Joins the strut of a drone's landing leg to the skid that it stands on. The two carbon tubes cross at right angles; their axes meet at the datum, and the strut leans 27 degrees from upright.

Requirements:
- Skid: 18 mm outside, running through, with a 3.1 mm hole across both walls at the datum. It may stay in the joint for good.
- Strut: 22 mm outside, with a 3.1 mm hole across both walls 17 mm from its lower end. It has to come out again for repair.
- Both holes run square to the two tubes. Nothing may stick out far on the outer side, where it catches grass.
- Both tubes are ground to h8.
- Worst landing: 277 N upward, reaching the skid equally through two feet 171 mm to each side.
- Wet ground, frost and sun.
- 200 a year.

At 200 a year a tool for this crossed shape wouldn't pay, so it is printed in PA12 and painted against sun. Both sleeves have walls of 2.5 to 3 mm: 24 mm outside round the skid, 27 to 28 round the strut. The skid's sleeve is 36 mm long, with 0.2 mm of play for glue.

The strut has to come out, so it is clamped, with 0.1 mm of play. The slit is only 0.6 mm wide. About half of it closes the play and the rest squeezes; then the lugs meet, and the bolt can't bend them further. A 7 mm round hole ends the slit, so that no crack starts there.

A print is only true to about 0.2 mm. A strut's bore that much too wide would have 0.3 mm of play and need 0.94 mm of slit before it gripped. So both bores are printed 0.5 mm small and bored out after painting: the skid's to 18.2, the strut's to between 22.05 and 22.1, right down to its seat. The slit is left out of the print and sawn last, with a 0.6 mm blade.

Nylon creeps under a clamp, so an M3 bolt also crosses each tube through its hole. The strut stops 11 mm above the skid's axis, which puts its bolt at 28. Heads are sunk on the outer side, and flat pads take 9 mm washers under the nuts on the inner.

The model, in CadQuery:

```python
"""Left tee. The origin is the datum; z runs up along the leaning strut, not upright, y along the skid, and +x looks to the outer side."""

import cadquery as cq

CLEAR = {2: 2.4, 2.5: 2.9, 3: 3.4, 4: 4.5}
SINK = {2.5: 5.6, 3: 6.72, 4: 8.96}
BOND_PLAY = 0.2
LARGE_WASHER = (3.2, 9, 0.8)  # ISO 7093 M3
STRUT_D = 22
SKID_D = 18
TEE_D, TEE_L, TEE_NECK_D, TEE_NECK, TEE_SEAT = 24, 36, 28, 38, 11
TEE_PINCH, TEE_LUG_W, TEE_LUG_H = (-17, 31), 13, 11
TEE_PLAY, TEE_SLIT = 0.1, 0.6  # half of the slit takes up the play and half squeezes; then the lugs meet, so that the bolt can't bend them further
TEE_SLIT_END = (19, 7)  # height and diameter of the round hole under the lug in which the slit ends
TEE_BOLTS = [(28, TEE_NECK_D), (0, TEE_D)]  # height and diameter where one crosses the strut, and one the skid
TEE_PAD, TEE_SUNK = 0.3, 0.7  # a nut's pad stands out of the wall, and a head lies under it


def countersunk(z, across, size):
    """The space of a countersunk bolt along x, with its head sunk into the +x wall."""
    head = across / 2 - TEE_SUNK
    hole_r, head_r = CLEAR[size] / 2, SINK[size] / 2
    return (
        cq.Workplane("XY", origin=(0, 0, z))
        .polyline([
            (-across, 0),
            (-across, hole_r),
            (head - (head_r - hole_r), hole_r),
            (head, head_r),
            (across, head_r),
            (across, 0),
        ])
        .close()
        .revolve(360, (0, 0), (1, 0))
    )


lug, (pinch_y, pinch_z), (slit_z, slit_d), seat = TEE_LUG_W / 2, TEE_PINCH, TEE_SLIT_END, LARGE_WASHER[1] + 0.6

neck = (
    cq.Workplane("XZ")
    .polyline([(0, 0), (TEE_D / 2 - 0.5, 0), (TEE_NECK_D / 2 - 0.5, TEE_SEAT + 1), (TEE_NECK_D / 2, TEE_NECK), (0, TEE_NECK)])
    .close()
    .revolve(360, (0, 0), (0, 1))
    .faces(">Z")
    .edges()
    .fillet(1)
)
lugs = (
    cq.Workplane("XY")
    .box(TEE_LUG_W, 2 * TEE_LUG_H, TEE_LUG_H)
    .edges("|X")
    .fillet(4)
    .translate((0, pinch_y + TEE_LUG_H / 2, pinch_z))
)
tee = cq.Workplane("XZ").circle(TEE_D / 2).extrude(TEE_L / 2, both=True).union(neck).union(lugs)

for z, across in TEE_BOLTS:
    pad = cq.Workplane("YZ", origin=(-across / 2 - TEE_PAD, 0, z)).circle(seat / 2).extrude(across / 2)
    tee = tee.union(pad).cut(countersunk(z, across, 3))

skid = cq.Workplane("XZ").circle((SKID_D + BOND_PLAY) / 2).extrude(TEE_L / 2, both=True)
strut = cq.Workplane("XY", origin=(0, 0, TEE_SEAT)).circle((STRUT_D + TEE_PLAY) / 2).extrude(TEE_NECK - TEE_SEAT)
slit = cq.Workplane("XY", origin=(0, -TEE_NECK_D / 2, slit_z)).rect(TEE_SLIT, TEE_NECK_D).extrude(TEE_NECK - slit_z)
slit_end = cq.Workplane("XZ", origin=(0, 0, slit_z)).circle(slit_d / 2).extrude(TEE_NECK_D)
tee = tee.cut(skid).cut(strut).cut(slit).cut(slit_end)

for x in (lug, -lug - 5):
    tee = tee.cut(cq.Workplane("YZ", origin=(x, pinch_y, pinch_z)).circle(seat / 2).extrude(5))
tee = tee.cut(cq.Workplane("YZ", origin=(-lug, pinch_y, pinch_z)).circle(CLEAR[3] / 2).extrude(TEE_LUG_W))

result = tee
```
